This is the upper shell of a robot spider's abdomen. It should look like a swollen egg, matt off-white, and it comes off whenever the dance is reprogrammed. Datum: middle of the hips, y tailward, z up, in mm.

It closes on a floor shell at z = 31, whose egg-shaped rim is 58 wide at y = 73 and runs from y = 33 to 110. The floor has three spigots, 4.6 across and 1.2 high, at (±24, 62) and (0, 103). A 2.2 mm screw comes up through each and ends at z = 38.5.

Under the shell stand a circuit board, within x ±19 and y 49 to 95, up to z = 44, and wiring that rises at y = 46 and arches to z = 58 near y = 63.

At the tail it holds a supply socket on the axis x = 0, z = 48: M8 thread 8 long, 10 mm flange outside, nut 10 across flats inside. It must take the push of a plug. One is needed.

A single hollow egg with light duty is printed in PLA, on its rim with supports inside, then painted.

The skin is 2 mm thick. It swells to 69 mm wide and peaks at about z = 66, clear of the wiring. A flange 2 mm wide and 2 mm high runs round the inside of the rim and widens the joint face.

Three bosses, 7.5 mm wide and 10 mm high, stand over the spigots, each with a web out to the wall. A 5 mm counterbore locates on the spigot, and a 1.75 mm pilot hole above it takes the screw, so the shell comes off without glue to break.

The tail's curve gives neither flange nor nut a seat. Outside, an 11 mm recess is cut flat at y = 111.8. Inside, the wall is filled to a flat 2.5 mm behind it, with an 8.3 mm hole between. The M8 thread passes through that with room for its nut.

A furrow 0.8 mm deep runs along the back.

The model, in CadQuery:

```python
"""Abdomen."""

import math
import cadquery as cq

EGG_Y, EGG_Z, EGG_HALF_WIDTH, EGG_UP, EGG_DOWN = 73, 45, 34.6, 21.5, 26
FURROW, FURROW_HALF_WIDTH = 0.8, 5  # a shallow furrow runs along its back
EGG_HALF_LENGTH, EGG_DROOP, EGG_FULLNESS, EGG_WALL = 40.5, 9, 2.5, 2
SPLIT = 31
FLANGE = 2
LID_SCREWS = [(-24, 62), (24, 62), (0, 103)]
LID_BOSS = 7.5
LID_BOSS_HEIGHT = 10
SPIGOT = 4.6
SPIGOT_HEIGHT = 1.2
PRINT_PLAY = 0.4
PILOT = 1.75
SOCKET_Y, SOCKET_Z, SOCKET_WALL, SOCKET_SEAT, SOCKET_HOLE = 111.8, 48, 2.5, 11, 8.3  # the supply socket looks straight out of the tail


def sin(degrees):
    return math.sin(math.radians(degrees))


def cos(degrees):
    return math.cos(math.radians(degrees))


def oval(half, below, above, count):
    """Points (u, v) round an oval. below, above: (reach, fullness); fullness 2 is an ellipse, 5 nearly square."""
    points = []
    for k in range(count):
        u, v = sin(360 * k / count), cos(360 * k / count)
        reach, n = above if v > 0 else below
        r = (abs(u) ** n + abs(v) ** n) ** (-1 / n)
        points.append((half * r * u, reach * r * v))
    return points


def section(points):
    """A smooth closed curve."""
    edge = cq.Edge.makeSpline([cq.Vector(*p) for p in points], periodic=True, parameters=list(range(len(points) + 1)))
    return cq.Wire.assembleEdges([edge])


def egg_sections(wall=0):
    """Cross sections of the abdomen, from waist to tail, that far inside its skin."""
    sections = []
    for k in range(25):
        angle = 174 * (k / 24 - 0.5)
        r = (abs(sin(angle)) ** EGG_FULLNESS + cos(angle) ** EGG_FULLNESS) ** (-1 / EGG_FULLNESS)
        along, size = r * sin(angle), r * cos(angle)
        y, mid = EGG_Y + (EGG_HALF_LENGTH - wall) * along, EGG_Z - EGG_DROOP * min(along, 0) ** 2
        outline = oval((EGG_HALF_WIDTH - wall) * size, ((EGG_UP - wall) * size, EGG_FULLNESS), ((EGG_DOWN - wall) * size, 2), 48)
        furrow = lambda x, v: (v < 0) * FURROW * size * math.exp(-((x / size / FURROW_HALF_WIDTH) ** 2))
        sections.append(section([(x, y, mid - v - furrow(x, v)) for x, v in outline]))
    return sections


def egg(wall=0):
    """The solid egg, that far inside its skin."""
    return cq.Workplane(obj=cq.Solid.makeLoft(egg_sections(wall)))


def space_above(z):
    """A block that holds everything above that height."""
    return cq.Workplane("XY", origin=(0, EGG_Y, z)).box(200, 200, 100, centered=(True, True, False))


SOCKET_PLANE = cq.Plane(origin=(0, SOCKET_Y, SOCKET_Z), xDir=(1, 0, 0), normal=(0, 1, 0))


def lid_bosses():
    """Three bosses, each with a web out to the wall."""
    bosses = []
    for x, y in LID_SCREWS:
        center = (x * 1.3, y if x else y + 7)
        bosses.append(
            cq.Workplane("XY", origin=(*center, SPLIT - 1))
            .slot2D(2 * math.dist(center, (x, y)) + LID_BOSS, LID_BOSS, 0 if x else 90)
            .extrude(LID_BOSS_HEIGHT + 1)
        )
    return bosses


mouth = egg(EGG_WALL + FLANGE).intersect(space_above(SPLIT + FLANGE))
opening = cq.Solid.extrudeLinear(mouth.faces("<Z").val(), cq.Vector(0, 0, -(FLANGE + 1)))

room = egg(EGG_WALL).intersect(space_above(SPLIT + FLANGE))
room = room.union(cq.Workplane(obj=opening))  # leaves a flange round the rim
for boss in lid_bosses():
    room = room.cut(boss)
room = room.cut(cq.Workplane(SOCKET_PLANE).workplane(offset=-SOCKET_WALL).rect(200, 200).extrude(100))  # a flat for the socket's nut

abdomen = egg().cut(room).intersect(space_above(SPLIT))
lid_plane = cq.Workplane("XY", origin=(0, 0, SPLIT))
abdomen = (
    abdomen.copyWorkplane(lid_plane)
    .pushPoints(LID_SCREWS)
    .circle(PILOT / 2)
    .cutBlind(LID_BOSS_HEIGHT - 1.4)
    .copyWorkplane(lid_plane)
    .pushPoints(LID_SCREWS)
    .circle((SPIGOT + PRINT_PLAY) / 2)
    .cutBlind(SPIGOT_HEIGHT + 0.2)
)
# M8 panel socket
abdomen = (
    abdomen.copyWorkplane(cq.Workplane(SOCKET_PLANE))
    .circle(SOCKET_SEAT / 2)
    .cutBlind(EGG_WALL * 2)
    .copyWorkplane(cq.Workplane(SOCKET_PLANE))
    .circle(SOCKET_HOLE / 2)
    .cutBlind(-SOCKET_WALL)
)

result = abdomen
```
